Please design the side piece that joins a toy robot's scoop, rail and head. Datum is the scoop's hinge hole; the first figure is backward, the second up, in mm.

- Rail pins: (15, 0) and (45, 0). The hinge pin also passes through the rail.
- Sliding guide pin: (30, 0).
- Pin for a springy band: (66.2, 36.2). Neck: (66.2, 51.2).

In front of the hinge it must also stop the scoop, whose flat underside passes 14 mm from the hinge axis, at about 13 degrees nose down. A hand on the scoop can press 42 N there, 29 mm ahead of the hinge.

It is 6.5 mm thick, with holes of 8.0 mm recessed 10.2 x 1.8 mm at both mouths, on 15 mm spacing. One part must serve left and right. 200,000 a year.

All the points lie on one line of holes at 15 mm if that line bends by 45 degrees at (45, 0) and again 30 mm further on. The piece is therefore a bent beam with ten holes, the same on both faces, so it fits either side.

It runs on for two holes ahead of the hinge. The last one is 30 mm out, and the round end there has a radius of 7.3 mm. The scoop's underside touches it at asin((14 - 7.3) / 30) = 12.9 degrees, so no separate stop is needed.

The 42 N bends it with 1.2 N m at the hinge hole. With a section modulus of about 170 mm³ that is 7 MPa. At the guide pin's hole, 59 mm from the load, it is 15 MPa at most, so ABS is ample.

The section is a 1.4 mm rim, a 1.9 mm web and a ring round each hole, which keeps the walls thin enough to cool evenly. It comes from a two-plate mould, with core pins meeting in the middle of the holes.

The part in CadQuery (millimetres):

```python
"""Upright. Five pitches flat, two at 45 degrees, two upright; the origin is the lower bend."""

from math import atan2, degrees, dist, radians, sin, sqrt, tan
import cadquery as cq

PITCH = 15
THICK = 6.5  # beams and plates
WIDTH = 14.6  # a beam: 0.2 short of the grid on each side
DRAFT = 1
RIB_DRAFT = 0.6
EDGE_R = 0.4
HOLE_D = 8
RECESS_D, RECESS_DEEP, MOUTH = 10.2, 1.8, 0.25
RING_D, RIM, POCKET_DEEP, POCKET_R, TIE_R = 12.8, 1.4, 2.3, 0.5, 1
BEND = 45
RISE = 2 * PITCH * sin(radians(BEND))
NOSE = 2 * PITCH  # the uprights reach this far ahead of the scoop's hinge, and the scoop lies on their ends


def midway(a, b):
    """The location halfway from a to b, with x along the line."""
    angle = degrees(atan2(b[1] - a[1], b[0] - a[0]))
    return cq.Location(((a[0] + b[0]) / 2, (a[1] + b[1]) / 2, 0), (0, 0, angle))


def socket(deep):
    """The room of a kit hole, from its mouth at the top face downward."""
    lean = tan(radians(RIB_DRAFT))
    return (
        cq.Workplane("XZ", origin=(0, 0, THICK / 2))
        .polyline([
            (0, 0), (RECESS_D / 2 + MOUTH, 0), (RECESS_D / 2, -MOUTH),
            (RECESS_D / 2 - RECESS_DEEP * lean, -RECESS_DEEP),
            (HOLE_D / 2 + (deep - RECESS_DEEP) * lean, -RECESS_DEEP), (HOLE_D / 2, -deep), (0, -deep)])
        .close()
        .revolve(360, (0, 0, 0), (0, 1, 0))
    )


def pocket():
    """The pocket between two neighbouring rings, with the tie left standing on its floor."""
    y = WIDTH / 2 - RIM
    x = PITCH / 2 - sqrt((RING_D / 2) ** 2 - y ** 2)
    waist = (PITCH - RING_D) / 2
    outline = (
        cq.Sketch()
        .segment((-x, y), (x, y))
        .arc((x, y), (waist, 0), (x, -y))
        .segment((x, -y), (-x, -y))
        .arc((-x, -y), (-waist, 0), (-x, y))
        .assemble()
        .vertices()
        .fillet(POCKET_R)
    )
    tie = (
        cq.Workplane("YZ", origin=(0, 0, THICK / 2 - POCKET_DEEP))
        .circle(TIE_R)
        .extrude((PITCH - RING_D + 1) / 2, both=True)
    )
    return (
        cq.Workplane(cq.Plane((0, 0, THICK / 2), (1, 0, 0), (0, 0, -1)))
        .placeSketch(outline)
        .extrude(POCKET_DEEP, taper=DRAFT)
        .cut(tie)
    )


def bar(corners, holes):
    """A beam along a line with these corners: rim, web, a ring round each hole and a tie between neighbouring rings."""
    half = cq.Workplane("XY")
    for a, b in zip(corners, corners[1:]):
        half = half.union(
            cq.Workplane(cq.Plane(midway(a, b)))
            .slot2D(dist(a, b) + WIDTH, WIDTH)
            .extrude(THICK / 2, taper=DRAFT)
        )
    half = half.faces(">Z").edges().fillet(EDGE_R)

    room = pocket().val()
    for a, b in zip(holes, holes[1:]):
        half = half.cut(cq.Workplane(obj=room.moved(midway(a, b))))

    hole = socket(THICK / 2)
    for x, y in holes:
        half = half.cut(hole.translate((x, y, 0)))
    return half.mirror("XY", union=True)


flat = [(x, 0) for x in range(-3 * PITCH - NOSE, 1, PITCH)]
upright = [(RISE, RISE + k * PITCH) for k in range(3)]

result = bar([flat[0], flat[-1], upright[0], upright[-1]], [*flat, (RISE / 2, RISE / 2), *upright])
```
